- Fixed bridge over a mower's height-adjustable blade motor; steadies the guides and the adjusting gears.
- Datum: the spindle axis, at the top of the mounting bosses; mm.
- Bosses at (−34, ±34) and (52, ±41), for 3.9 thread-forming screws.
- Moving below it: a cup of radius 36 and an arm to x 68, up to 70 wide, rising to 57.5. Two sleeves, 15 across, round the rods rise to 66.5.
- Guide rods, 8 across, at (58, ±22), tops at 70.5.
- Lead screw at (56, 0) with a 6 mm journal; gear shaft, 14 across, on the spindle axis.
- The small gear starts at 62, the large one at 62.5; the large one has radius 49.
- Cover's underside at 73.5.
- The motor's lead, 4.5 across, leaves toward +y and travels 40, its middle from 14 to 54.
- Turned hard, the screw drives the cup up against it with 250 N; at the lower stop the screw's own 8 mm shoulder, below the journal, pushes up against it as hard.
- Dry; 20,000 a year.

The housing must hold two rods, a screw and a shaft in fixed relation, so I make it as one moulding in glass-filled nylon. It is a hood with 3 mm walls around the path of cup and arm, drawn vertically without slides.

Its ceiling at 57.5 is the upper stop. At the lower one the lead screw's shoulder pushes up under the ceiling with 250 N at x 56, so the two screws on that side carry 250 × 90/86/2 = 131 N each, through ears 4.5 thick. At the upper stop they carry about as much: the cup's edge may bear at x 36, but the lead screw still pushes at x 56, and the rods bring the difference into the towers as a side load.

The sleeves rise higher than the ceiling, so each rod has a small tower. The towers clear the large gear by 2.5 and end 0.6 under the cover. One rod has a round seat, 8.1 across. The other has a slot 0.5 longer across the mower, so the carriage sets the spacing and doesn't bind.

Two short bosses guide the shafts, with holes of 14.25 and 6.25, and end just under the gears. A slot in the side, open at the bottom, lets the motor's lead rise and fall.

The model, in CadQuery:

```python
"""Lift housing. It holds the tops of guide rods and lead screw, and carries both gears.

The origin is on the spindle axis at the ground, x to the rear, y to the mower's right, z up; the top of the mounting bosses is at LIFT_Z.
Only SPINDLE_X and SCREW_X are measured from the wheel axle. CUP_TOP and SLEEVE_Z hold at the cutting height CUT_HEIGHT.
"""

import math
import cadquery as cq

SPINDLE_X = -125
CUT_HEIGHT, CUT_RANGE = 30, (20, 60)
BIG_CLEAR = 4.5
CUP_R = 36
CUP_TOP = 134
ARM = [(6, 35), (68, 29.6, 7)]  # its half outline
RODS, ROD_D, ROD_Z, ROD_L = [(58, -22), (58, 22)], 8, 92, 85  # the carriage's guide, each side of the lead screw
SLEEVE_D = 15
SLEEVE_Z = (110.5, 143)
CEILING_Z = CUP_TOP + CUT_RANGE[1] - CUT_HEIGHT
LIFT_Z, EAR_T = 106.5, 4.5
MODULE = 1
GEAR_TEETH = 96
PINION_TEETH = 16
SCREW_X = SPINDLE_X + MODULE * (GEAR_TEETH + PINION_TEETH) / 2
LIFT_SCREWS = [(-34, -34), (-34, 34), (52, -41), (52, 41)]
GEAR_Z = 169
KNOB_SHAFT = 14


def slope(degrees):
    return math.tan(math.radians(degrees))


def both_sides(half):
    """A whole outline, anticlockwise, from its right half listed front to rear."""
    return [(p[0], -p[1], *p[2:]) for p in half] + [p for p in half[::-1] if p[1]]


def box_outline(length, width, radius, x=0, y=0):
    return [(x + i * length / 2, y + j * width / 2, radius) for i, j in ((-1, -1), (1, -1), (1, 1), (-1, 1))]


def outline(corners, z, grow=0.0):
    """An anticlockwise polygon with rounded corners (x, y, radius) at height z, grown all round."""
    points, ends = [cq.Vector(c[0], c[1], z) for c in corners], []
    for k, p in enumerate(points):
        a, b = (p - points[k - 1]).normalized(), (points[(k + 1) % len(points)] - p).normalized()
        turn = math.atan2(a.cross(b).z, a.dot(b))
        out = cq.Vector(a.y + b.y, -a.x - b.x, 0).normalized()
        p = p + out * (grow / math.cos(turn / 2))
        r = max(corners[k][2] + math.copysign(1, turn) * grow, 0.3) if corners[k][2:] and corners[k][2] else 0
        leg = r * abs(math.tan(turn / 2))
        ends.append((p - a * leg, p - out * math.copysign(r / math.cos(turn / 2) - r, turn), p + b * leg))
    edges = []
    for k, (start, middle, end) in enumerate(ends):
        if (start - ends[k - 1][2]).Length > 1e-5:
            edges.append(cq.Edge.makeLine(ends[k - 1][2], start))
        if (end - start).Length > 1e-5:
            edges.append(cq.Edge.makeThreePointArc(start, middle, end))
    return cq.Wire.assembleEdges(edges)


def drafted(corners, z0, z1, draft, grow=0.0):
    """An outline drawn from z0 to z1; it narrows toward z1 by the draft."""
    return cq.Solid.makeLoft([outline(corners, z0, grow), outline(corners, z1, grow - abs(z1 - z0) * slope(draft))], True)


def turned(profile):
    """A profile (r, z, and a radius where the corner is rounded) revolved about z."""
    upright = outline(profile, 0).rotate(cq.Vector(0, 0, 0), cq.Vector(1, 0, 0), 90)
    return cq.Solid.revolve(upright, [], 360, cq.Vector(0, 0, 0), cq.Vector(0, 0, 1))


def pins(places, d, z0, z1, draft):
    """A round boss or core pin at each place: d across at z0, narrowing toward z1 by the draft."""
    height = abs(z1 - z0)
    pin = cq.Solid.makeCone(d / 2, d / 2 - height * slope(draft), height, cq.Vector(0, 0, z0), cq.Vector(0, 0, z1 - z0))
    return cq.Workplane("XY").pushPoints(places).eachpoint(lambda loc: pin.moved(loc))


def holes(places, d, mouth, floor):
    """A cored hole at each place: d across half-way down, with the least draft."""
    return pins(places, d + abs(floor - mouth) * slope(0.6), mouth, floor, 0.6)


def rod_seats(d, mouth, floor):
    """A round seat for the left guide rod, and a slot for the right one, which takes its distance from the carriage."""
    slot, lead = box_outline(ROD_D + 0.1, ROD_D + 0.6, 3.5, *RODS[1]), 0.5
    seat = turned([(0, mouth), (d / 2 + lead, mouth), (d / 2, mouth + lead), (d / 2, floor), (0, floor)])
    return [seat.translate(cq.Vector(*RODS[0], 0)), drafted(slot, mouth, floor, 0), drafted(slot, mouth, mouth + lead, 45, lead)]


def lift_body(grow, z0, z1, edge=0.0):
    """The drum and the arm's channel, grown from their inside; their upper edge may be rounded."""
    room = grow + 0.7 + (CEILING_Z - z0) * slope(0.6)
    arm = cq.Workplane(obj=drafted(both_sides(ARM), z0, z1, 0.6, room))
    body = arm.union(pins([(0, 0)], 2 * (CUP_R + 0.6 + room), z0, z1, 0.6))
    return body.faces(">Z").edges().fillet(edge) if edge else body


def lift_slot():
    """The motor lead rises and falls in it."""
    return drafted(box_outline(8, 20, 0, 0, CUP_R + 8), CEILING_Z - 0.5, LIFT_Z - 3, -3)


top, screw, risen, rod_top = CEILING_Z + 3, [(SCREW_X - SPINDLE_X, 0)], SLEEVE_Z[1] + CUT_RANGE[1] - CUT_HEIGHT + 0.3, ROD_Z + ROD_L + 0.2
tower = turned([(0, top - 2.5), (SLEEVE_D / 2 + 3, top - 2.5), (SLEEVE_D / 2 + 2.85, risen + 2.4, 1.5), (ROD_D / 2 + 2.7, risen + 2.4, 1), (ROD_D / 2 + 2.55, rod_top + 2.2, 1), (0, rod_top + 2.2)])
pocket = turned([(0, CEILING_Z - 1), (SLEEVE_D / 2 + 0.5, CEILING_Z - 1), (SLEEVE_D / 2 + 0.4, risen, 0.8), (0, risen)])

# the body on its flange, blended round its foot
housing = lift_body(8, LIFT_Z, LIFT_Z + 3).union(lift_body(3, LIFT_Z + 1, top, edge=4.5))
foot = cq.selectors.BoxSelector((-42, -42, LIFT_Z + 2.9), (74, 42, LIFT_Z + 3.1), boundingbox=True)
housing = housing.edges(foot).fillet(1.5)

# a tower over each guide rod, blended likewise
for x, y in RODS:
    foot = cq.selectors.BoxSelector((x - 12, y - 12, top - 2), (x + 12, y + 12, top + 0.1), boundingbox=True)
    housing = housing.union(tower.translate(cq.Vector(x, y, 0))).edges(foot).fillet(1)

housing = (
    housing.union(pins(LIFT_SCREWS, 10, LIFT_Z, LIFT_Z + EAR_T, 2))
    .union(pins([(0, 0)], KNOB_SHAFT + 6, top - 1, GEAR_Z - 0.4, 2))
    .union(pins(screw, 11, top - 1, GEAR_Z - 0.8, 2))
    .cut(lift_body(0, LIFT_Z - 3, CEILING_Z, edge=1.5))
    .cut(lift_slot())
)
for core in [*(pocket.translate(cq.Vector(x, y, 0)) for x, y in RODS), *rod_seats(ROD_D + 0.1, risen, rod_top)]:
    housing = housing.cut(core)

result = (
    housing.cut(holes(LIFT_SCREWS, BIG_CLEAR, LIFT_Z, LIFT_Z + EAR_T))
    .cut(holes([(0, 0)], KNOB_SHAFT + 0.25, GEAR_Z, CEILING_Z))
    .cut(holes(screw, 6.25, CEILING_Z, GEAR_Z))
)
```
